The cord of a hair straightener ends in a body that turns in the tool's tail. Design that body: it holds the wired cord end, seals its joints and resists a 60 N pull. 100,000 a year.

Datum: the tail's end face, measured inward. The tail has a bore from 0 to 7.3 mm, 16.2 mm in diameter at the mouth and 16.06 mm inside, and a 6.2 mm bearing at 15.5 mm. A fork 2 mm thick, with an 8.2 mm slot, drops in from 5.2 to 7.2 mm and holds the rotor both ways. The rotor goes in from outside, through the bearing and between sprung contacts.

On the cord: a live pin, 6 mm across, from 19.2 to 24.2 mm; a neutral ring, 6 mm across, from 6.8 to 13.8 mm, touched between 9.9 and 13.5 mm; and a crimped ferrule, 7.2 mm across, from 1.9 mm inside to 1.1 mm outside. A soft sleeve is moulded over the outer 10 mm and must not slip off.

Moulding the body round the finished wiring seals both joints and grips the ferrule in one step. PBT-GF30 is stiff and insulates well. It must be a flame-retardant V-0 grade, since it encloses live joints and the plain grade burns on once lit.

The front is 6 mm across, flush with pin and ring, so it slides through bearing and contacts. On the surface, 5.4 mm of plastic separate the two poles. A 12 mm flange, 2 mm thick, stands in front of the fork and takes the pull. The 8 mm neck behind it is 2.2 mm long and leaves the fork at least 0.1 mm on each side. Round the ring the neck keeps 22 mm² of plastic, so 60 N gives 2.7 MPa.

At the mouth a 16 mm journal, 2 mm long, carries the rear. A flat 0.25 mm deep on it holds the gate, so its scar can't rub in the bore. Outside, a 10 mm spigot has a groove 5 mm long and 0.8 mm deep, which locks the soft sleeve.

CAD program (OpenSCAD, mm):

```openscad
// Swivel rotor. x runs outward along the swivel's axis; the tail's end face, from which the brief measures inward, is at x = 41.

$fn = 96;
eps = 0.01;

TAIL = 41;
// the rotor is pushed in through the tail's end, and runs there
JOURNAL_D = 16;
JOURNAL_L = 2;
ROTOR_D = 10;
GATE_FLAT = 0.25;
// the tail cover's fork drops in behind its flange
FLANGE_D = 12;
FLANGE_X = [31.7, 33.7];
NECK_D = 8;
FORK_T = 2;
STUB_D = 6;
PLAY = 0.1;
RING_D = STUB_D;
RING_WALL = 0.5;
RING_L = 7;
RING_X = 27.2;
RING_HOLE_X = 32.7;
// the pin's head is as thick as the ring
PIN_X = 16.8;
PIN_HEAD_L = 5;
BARREL_D = 2.6;
BARREL_L = 3;
CORD_D = 6.2;
CORE_D = 2.1;
COPPER_D = 1.2;
CORE_Z = 1.1;
CORD_X = 38.5;
CORE_SLEEVE_D = 2.7;
FERRULE = [5.8, 7.2, 3];  // as crimped: bore, outside, length
FERRULE_X = CORD_X + 0.6;
COLLAR_END = 52;
SPIGOT_END = COLLAR_END - 1;

BARREL_END = PIN_X + PIN_HEAD_L + BARREL_L;
RING_END = RING_X + RING_L + 0.5;
LIVE_RUN = [CORD_X - BARREL_END, 0, -CORE_Z];

// A round bar along the swivel's axis, from x on.
module rod(d, x, length, z = 0) {
    translate([x, 0, z]) rotate([0, 90, 0]) cylinder(d = d, h = length);
}

// A core that leans as it runs, with its ends square to the swivel's axis.
module strand(d, start, run) {
    translate(start)
        multmatrix([
            [1, 0, 0, 0],
            [run.y / run.x, 1, 0, 0],
            [run.z / run.x, 0, 1, 0],
            [0, 0, 0, 1]
        ])
            rod(d, 0, run.x);
}

// Half the slip ring's section, as radius and x.
module slip_ring_section() {
    translate([RING_D / 2 - RING_WALL, RING_X]) square([RING_WALL, RING_L]);
}

// The rotor's body, moulded round the slip ring.
module body() {
    steps = [
        [PIN_X + PIN_HEAD_L, STUB_D],
        [FLANGE_X[0], FLANGE_D],
        [FLANGE_X[1], NECK_D],
        [FLANGE_X[1] + FORK_T + 2 * PLAY, ROTOR_D],
        [TAIL - JOURNAL_L, JOURNAL_D],
        [TAIL, ROTOR_D],
        [TAIL + 3, ROTOR_D - 1.6],
        [SPIGOT_END - 2, ROTOR_D],
        [SPIGOT_END, 0]
    ];  // x, and the diameter from there on
    last = len(steps) - 1;
    outline = [
        [0, steps[0][0]],
        for (i = [0 : last - 1], j = [i, i + 1]) [steps[i][1] / 2, steps[j][0]],
        [0, steps[last][0]]
    ];

    rotate([0, 90, 0])
        rotate_extrude()
            difference() {
                polygon(outline);
                slip_ring_section();
            }

    // The neutral core lies in the ring's bore, and is soldered through the hole.
    translate([RING_HOLE_X, 0, 0]) cylinder(d = COPPER_D, h = RING_D / 2 + RING_WALL);
}

// Moulded round the wired cord: it seals both joints, and takes the cord's pull at the ferrule.
module rotor() {
    sleeve_run = LIVE_RUN * ((RING_END - BARREL_END) / LIVE_RUN.x);
    in_bore = RING_D / 2 - RING_WALL - COPPER_D / 2 - 0.02;
    neutral_run = [CORD_X - RING_END, 0, CORE_Z - in_bore];

    difference() {
        body();

        // it keeps the gate's scar off the bore
        translate([TAIL - 2 * JOURNAL_L, -JOURNAL_D / 2, JOURNAL_D / 2 - GATE_FLAT])
            cube([4 * JOURNAL_L, JOURNAL_D, JOURNAL_D / 2 + GATE_FLAT]);

        // The cord and its ferrule
        rod(CORD_D, CORD_X, COLLAR_END - CORD_X);
        rod(FERRULE[1], FERRULE_X, FERRULE[2]);

        // The live core runs through the ring to the pin, in a PTFE sleeve as far as the ring's end
        rod(BARREL_D, PIN_X + PIN_HEAD_L - eps, BARREL_L + 2 * eps);
        strand(CORE_SLEEVE_D, [BARREL_END, 0, 0], sleeve_run);
        strand(CORE_D, [BARREL_END, 0, 0], LIVE_RUN * (1 + eps));

        // The neutral core, its copper in the ring's bore
        strand(CORE_D, [RING_END, 0, in_bore], neutral_run * (1 + eps));
        rod(COPPER_D, RING_END - BARREL_L, BARREL_L + eps, in_bore);
    }
}

rotor();
```
